- Smooths the air over the blunt ends of a fan's centre body. One dome turns with the hub at 2,900 rpm; the other stands still on the motor pod.
- Datum: the mounting face, on the fan's axis.
- Both seats are flat, with three M6 threads on a 248 mm circle. The hub's nine flats lie 135 mm from the axis, and the pod is 272 mm across.
- Both seats have a 220 mm opening behind them.
- Air passes at about 40 m/s with soot and water in it.
- Domes come off for service of the drive.
- Yearly need: 60.

Both seats share one screw circle, so one shape serves both ends and one mandrel makes all 60. Spinning suits a round shell in this number; a pressing die would not pay.

The rim is 266 mm across. It stays inside hub and pod and puts no lip into the air, yet leaves 5.7 mm of metal outside the screw holes. From there the wall rises 92 mm and turns in with a 75 mm inside radius, so the air meets a rounded nose.

I use 2 mm 5052, which spins well and resists wet soot. At 2,900 rpm the rim moves at 40 m/s, and the hoop stress is only about 4 MPa. A 10 mm hole in the middle vents the inside.

The part in FreeCAD (millimetres):

```python
"""Fan dome. The mounting face lies at z = 0, and the nose points to -z."""

import FreeCAD as App
import Part
from FreeCAD import Vector
from math import cos, radians, sin, tan

CLEAR = {3: 3.4, 4: 4.5, 5: 5.5, 6: 6.6, 8: 9, 10: 11, 12: 13.5, 16: 18, 20: 22}  # ISO 273 clearance holes
DOME_R, DOME_T, DOME_RIM, DOME_PCD, DOME_H, DOME_VENT, DOME_SCREWS = 108, 2, 133, 248, 90, 10, 3


def polar(r, angle, centre=(0, 0)):
    return centre[0] + r * cos(radians(angle)), centre[1] + r * sin(radians(angle))


def bolt_circle(d, count, start=0):
    return [polar(d / 2, start + 360 * k / count) for k in range(count)]


def outline(points):
    """A face in the XZ plane through corners (x, z) and rounded corners (x, z, radius)."""
    corners = [Vector(p[0], 0, p[1]) for p in points]
    edges, ends = [], []
    for i, (here, point) in enumerate(zip(corners, points)):
        if len(point) == 3:
            r = point[2]
            a = (corners[i - 1] - here).normalize()
            b = (corners[(i + 1) % len(corners)] - here).normalize()
            half = a.getAngle(b) / 2
            first = here + a * (r / tan(half))
            last = here + b * (r / tan(half))
            middle = here + (a + b).normalize() * (r / sin(half) - r)
            ends.append((first, last, Part.Arc(first, middle, last).toShape()))
        else:
            ends.append((here, here, None))
    for i, (first, last, arc) in enumerate(ends):
        if arc:
            edges.append(arc)
        edges.append(Part.LineSegment(last, ends[(i + 1) % len(ends)][0]).toShape())
    return Part.Face(Part.Wire(edges))


def pierce(shape, d, places, reach=10):
    """Holes through one wall, each along z at its place."""
    for x, y in places:
        shape = shape.cut(Part.makeCylinder(d / 2, 2 * reach, Vector(x, y, -reach)))
    return shape


def turned(profile):
    """A half section (radius, z), revolved about z."""
    return outline(profile).revolve(Vector(0, 0, 0), Vector(0, 0, 1), 360)


inside = [(DOME_VENT / 2, DOME_H), (DOME_R, DOME_H, 75), (DOME_R, 0, 4 + DOME_T), (DOME_RIM, 0)]
outside = [(DOME_RIM, DOME_T), (DOME_R + DOME_T, DOME_T, 4), (DOME_R + DOME_T, DOME_H + DOME_T, 75 + DOME_T), (DOME_VENT / 2, DOME_H + DOME_T)]
dome = turned([(r, -z, *how) for r, z, *how in inside + outside])
dome = pierce(dome, CLEAR[6], bolt_circle(DOME_PCD, DOME_SCREWS))

result = dome
Part.show(result)
```
